A dredging robot of up to 900 kg hangs from a single M16 eye bolt when a truck crane lifts it, and this part anchors that bolt in the frame's top beam. The bolt has 27 mm of thread and a collar of 35 mm diameter that must seat fully. The beam is a square steel tube, 60 mm high with 3 mm walls, and has a 25 mm hole through its top and bottom walls. Allow for shock of twice the weight, 18 kN. The frame is welded, painted and often under water. Twenty are needed a year.

A 3 mm tube wall cannot hold an M16 thread, so the boss brings its own metal. It is turned from S235 bar, which welds to the beam without trouble.

A 24.8 mm shank passes through both walls and stands 4 mm out below, where it is welded. Above, a 40 mm collar, 7 mm high, rests on the beam and gives the eye bolt's collar a flat seat. The crane pulls the boss upward, away from that seat, so the welds carry the load. The upper one alone is π × 40 = 126 mm long; at a throat of 3 mm, 18 kN stresses it to 48 MPa.

The M16 thread is 31 mm deep, so the eye bolt seats before it bottoms.

CAD program (CadQuery, mm):

```python
"""Eye boss."""

import math
import cadquery as cq


def tan(degrees):
    return math.tan(math.radians(degrees))


EDGE = 0.5
PITCH = {3: 0.5, 4: 0.7, 6: 1.0, 8: 1.25, 10: 1.5, 12: 1.75, 16: 2.0}
TUBE = 60
EYE_THREAD, EYE_HOLE = 16, 25


def drill_depth(d, depth):
    return depth + 2.5 * PITCH[d]


def tapped(d, depth):
    """The room of a blind tapped hole, down from z = 0."""
    core, floor = (d - PITCH[d]) / 2, -drill_depth(d, depth)
    return (
        cq.Workplane("XZ")
        .polyline([(0, 0), (0, floor - core / tan(59)), (core, floor), (core, -depth), (d / 2, -depth), (d / 2, 0)])
        .close()
        .revolve(360, (0, 0, 0), (0, 1, 0))
    )


EYE_TAP = 31

spigot = cq.Workplane("XY").circle((EYE_HOLE - 0.2) / 2).extrude(TUBE + 4).faces("<Z").edges().chamfer(EDGE)
head = cq.Workplane("XY", origin=(0, 0, TUBE + 4)).circle(40 / 2).extrude(7).edges("%CIRCLE").chamfer(EDGE)

boss = spigot.union(head).cut(tapped(EYE_THREAD, EYE_TAP).translate((0, 0, TUBE + 11)))

result = boss
```
